This is the toothed piece that a stop pin catches when a robot joint loses power. It rides loose on a 42 mm motor shaft, squeezed between two friction rings 42.6 to 53 mm across, and slips at 3.3 Nm. The pin's head is 7 mm across and rises parallel to the shaft, 34 mm from its axis; it starts 1 mm below the piece, lifts by 3.5 mm and needs about 6 ms. A rod of 2 mm diameter stands 35.5 mm from the axis and must be cleared. The shaft runs at up to 2,420 rpm, and the pin may strike with 3 kN. Each arm takes two, or 2,000 a year.

Speed fixes the number of teeth. At 2,420 rpm, one of four teeth passes every 60 / 2,420 / 4 = 6.2 ms. A tooth and the pin's head together block 20.5 of each 90 degrees, so the gap is open for 6.2 x 69.5 / 90 = 4.8 ms. The pin spends about 3 of its 6 ms below the piece and the other 3 rising into the gap, which fits; five teeth would leave 3.5 ms, hardly more than it needs. A pin that enters late is struck before it is fully up. With less than about 1.5 mm of the plate's 2 mm in contact, a 3 kN blow passes 2.5 GPa and marks the edges.

The tips reach 34 mm radius, the pin's own axis, and clear the rod by 0.5 mm. The flanks are hollow, with 5 mm radius, to fit round the 7 mm head. At a 3 kN blow contact pressure is about 2.2 GPa; a flat flank would see 4.0 GPa. At the slip torque it is 0.4 GPa.

The piece is laser cut from 2 mm C45 and hardened. Thin plate keeps it near 16 g, so the pin stops little energy, and it leaves the raised pin 0.5 mm above the top face. The teeth are 8 mm wide where their 2 mm root fillets begin. There 3 kN on a 4.7 mm lever bends them to about 660 MPa: hence the hardening. The bore is 42.2 mm, free to turn on the shaft.

The model, in CadQuery:

```python
"""Large ratchet. Hollow flanks take the pin's head 1.3 under the tips: 0.4 GPa at the slip torque and 2.2 GPa in a blow of 3 kN, where the steel yields at 2.5."""

from math import asin, cos, degrees, hypot, radians, sin
import cadquery as cq


class Size:
    """One size of joint module. Z is its axis, toward the cap; X points out of the side port."""

    def __init__(self, journal_r):
        # motor and shaft
        self.journal_r = journal_r


LARGE = Size(journal_r=22.5)
RATCHET_T = 2
PIN_HEAD = (7, 3)
PIN_X = -1.5  # the pin stands inside the solenoid's rod, so that the teeth reach its axis and still pass the rod
TOOTH_WIDTH, TOOTH_TIP, FLANK_R, FLANK_ANGLE = 8, 5, 5, 25  # the hollow flank meets the pin's head so many degrees inside its path


def rod_r(s):
    return s.journal_r + 13


def clutch_seat_r(s):
    return s.journal_r - 1.5


def clutch_r(s):
    return s.journal_r + 4


s = LARGE

root, tip, gap = clutch_r(s), rod_r(s) + PIN_X, FLANK_R - PIN_HEAD[0] / 2
centre, across = hypot(tip + gap * sin(radians(FLANK_ANGLE)), gap * cos(radians(FLANK_ANGLE))), TOOTH_TIP / 2 + FLANK_R
flank_turn = degrees(asin(across / centre))

teeth = (
    cq.Workplane("XY")
    .rect(2 * (tip + 1), TOOTH_WIDTH)
    .extrude(RATCHET_T)
    .union(cq.Workplane("XY").rect(TOOTH_WIDTH, 2 * (tip + 1)).extrude(RATCHET_T))
    .rotate((0, 0, 0), (0, 0, 1), 45)
)
for side in (1, -1):
    teeth = teeth.cut(
        cq.Workplane("XY")
        .polarArray(centre, 45 + side * flank_turn, 360, 4)
        .circle(FLANK_R)
        .extrude(RATCHET_T)
    )

ratchet = (
    teeth
    .intersect(cq.Workplane("XY").circle(tip).extrude(RATCHET_T))
    .union(cq.Workplane("XY").circle(root).extrude(RATCHET_T))
)
ratchet = (
    ratchet.edges("|Z")
    .filter(lambda e: abs(e.Center().y) > 1 and hypot(e.Center().x, e.Center().y) < root + 0.1)
    .fillet(2)
)
ratchet = (
    ratchet.edges("|Z")
    .filter(lambda e: hypot(e.Center().x, e.Center().y) > tip - 0.1)
    .fillet(0.4)
)
ratchet = ratchet.cut(cq.Workplane("XY").circle(clutch_seat_r(s) + 0.1).extrude(RATCHET_T))

result = ratchet
```
